This part takes 205 W from a processor lid, 70 x 48 mm, and passes it to five heat pipes. Measure heights from its contact face.

The pipes are 6 mm in diameter and run along the 48 mm direction at 8.5 mm pitch, with their centres 4.7 mm up. Only their middle 31 mm is straight; beyond it they bend upwards on a 12 mm radius. The part sits under an aluminium casting whose ceiling is 3.7 mm up; locating pips there leave 70.4 x 50.4 mm. The pipes pass through an opening in this ceiling, 46 x 50.8 mm, which two lands narrow to 41 mm in the middle. An aluminium cap, 40 x 31 mm, lies over the pipes and is soldered to them and to this part's top face. The casting's own underside is 0.2 mm above the contact face, so only this part touches the lid. The socket presses it on the lid with 900 N.

All joints to pipes and casting are soldered, with a 0.05 mm gap round the pipes. The lid joint is a thin film of paste, so the face must be flat after soldering. We need 30,000 a year.

Heat has to spread sideways from the lid to pipes 8.5 mm apart, so I choose copper. A block 70 x 50 x 3.7 mm covers the whole lid and drops between the pips with 0.2 mm to spare on each side.

It is sawn from 4 mm flat bar; the extra 0.3 mm is skimmed off the contact face at the end. Five grooves, 6.1 mm in diameter, run straight through from side to side, so a ball mill can cut them without stopping inside the part. The pipe centres lie 1 mm above the top face. Each groove is therefore 2.05 mm deep and opens upwards, and a pipe lays in from above.

Under each groove 1.65 mm of copper remains, and 2.7 mm stands between neighbours at the top face.

Soldering can distort the block, so the contact face is skimmed last, with the slug already in the casting.

The model, in OpenSCAD:

```openscad
// Slug. z = 0 is the casting's underside, 0.2 mm above the contact face.

$fn = 96;

slug_l = 70;
slug_w = 50;
slug_top = 3.5;
slug_face = -0.2;
solder_gap = 0.05;
pipe_d = 6;
pipe_z = 4.5;
pipe_seat = pipe_d + 2 * solder_gap;
groove_xs = [for (i = [-2:2]) 8.5 * i];

eps = 0.01;

module slug() {
    translate([-slug_l / 2, -slug_w / 2, slug_face])
        cube([slug_l, slug_w, slug_top - slug_face]);
}

module grooves() {
    for (x = groove_xs)
        translate([x, 0, pipe_z])
            rotate([90, 0, 0])
                cylinder(d = pipe_seat, h = slug_w + 2 * eps, center = true);
}

difference() {
    slug();
    grooves();
}
```
